- Clamps the collar of a live copper rod to the end of its housing, under a vacuum chamber, so that tightening a cable can't turn the rod and crack the heater on it.
- Datum: the rod's axis; z 0 at the housing's lower end, z up.
- Housing: stainless steel, M14 x 1 outside, with a 0.7 mm chamfer at its end.
- Clamped below it: two plastic flanges, 12.6 mm across, with the 10 mm rod collar between, 6 mm in all. The lower flange has a tail, 7.9 mm across, that must pass out round the rod.
- A mounting nut on the same thread ends at z 8.5. A live terminal nut begins at z -13.
- The assembly is lifted out through a 30 mm hole.
- Tightened to 2.5 N m, about 0.9 kN of thrust.
- In air, up to 140 °C. 120 a year.

A cap nut pulls the whole stack against the housing. Brass suits it: on a stainless thread a stainless nut could gall, and this one sits outside the vacuum. It is turned from 17 mm hexagon bar, so the spanner flats come with the stock.

- **Bore 13 mm deep:** 6 mm for the stack and 7 mm over the housing. Less the housing's chamfer, that is six full turns of thread.
- **Relief, 14.3 x 2 mm, at the bottom:** lets the thread run out before the floor, so the lower flange lies flat. The section is weakest here, at 90 mm², and 0.9 kN gives 10 MPa.
- **Floor 2.5 mm thick, with an 8.2 mm hole:** carries the thrust and passes the 7.9 mm tail.
- **Length 15.5 mm:** the nut stays 1.5 mm below the mounting nut and 4.5 mm above the live one.

Over its corners it measures 19.6 mm, so it clears the 30 mm hole.

Only friction holds the rod: 0.9 kN, at a coefficient of 0.2 and a mean radius of 4 mm, gives 0.7 N m on each face of its collar. The nut can drag the rod round with that much as it turns, so it must be tightened before the heater is fitted, and not again with the heater on. Once tight, the two faces hold 1.4 N m. An M6 cable nut takes about 3 N m, so the clamp alone would fall 1.6 N m short. The terminal nut above the cable's lug is therefore held with a second spanner whenever a cable is tightened or undone. It takes the half of the torque that comes through the lug. The other half, about 1.5 N m, drags the rod by the cable nut's thread, but the held nut's thread, under the same pull, holds it back with as much, and the clamp's 1.4 N m is to spare. The instructions for fitting a cable must say so: without the second spanner the rod can turn.

The model, in OpenSCAD:

```openscad
// Coupling nut. At 2.5 N m it clamps the rod's collar between the two rings, which hold it against 1.4 N m. A cable's nut takes more, so the terminal nut above the lug must be held with a second spanner.
// Here z 0 is 30 mm above the housing's lower end, which lies at FEED_END.

$fn = 96;

EDGE = 0.3;
FEED_THREAD = 14;
FEED_END = -30;
ROD_COLLAR_T = 2;
RING_FLANGE_T = 2;
ROD_COLLAR_Z = FEED_END - RING_FLANGE_T - ROD_COLLAR_T;
COUPLING_AF = 17;
COUPLING_TOP = -23;
COUPLING_END = -38.5;
COUPLING_HOLE = 8.2;
COUPLING_RELIEF = 2;
COUPLING_FLOOR = ROD_COLLAR_Z - RING_FLANGE_T;
eps = 0.01;

// A round length along z.
module bar(d, z0, z1) {
    translate([0, 0, z0])
        cylinder(d = d, h = z1 - z0);
}

// A hexagon along z with its corners turned off at 30 degrees.
module hexagon(af, z0, z1) {
    corner = 0.6 * af;
    drop = 0.12 * af * tan(30);
    intersection() {
        translate([0, 0, z0])
            cylinder(r = af / 2 / cos(30), h = z1 - z0, $fn = 6);
        rotate_extrude()
            polygon([[0, z0], [0.48 * af, z0], [corner, z0 + drop],
                     [corner, z1 - drop], [0.48 * af, z1], [0, z1]]);
    }
}

difference() {
    hexagon(COUPLING_AF, COUPLING_END, COUPLING_TOP);
    bar(FEED_THREAD, COUPLING_FLOOR, COUPLING_TOP + eps);
    bar(FEED_THREAD + 0.3, COUPLING_FLOOR, COUPLING_FLOOR + COUPLING_RELIEF);
    bar(COUPLING_HOLE, COUPLING_END - eps, COUPLING_FLOOR + eps);
    // chamfer at the mouth of the hole
    translate([0, 0, COUPLING_END - eps])
        cylinder(r1 = COUPLING_HOLE / 2 + EDGE + eps, r2 = COUPLING_HOLE / 2 - eps, h = EDGE + 2 * eps);
}
```
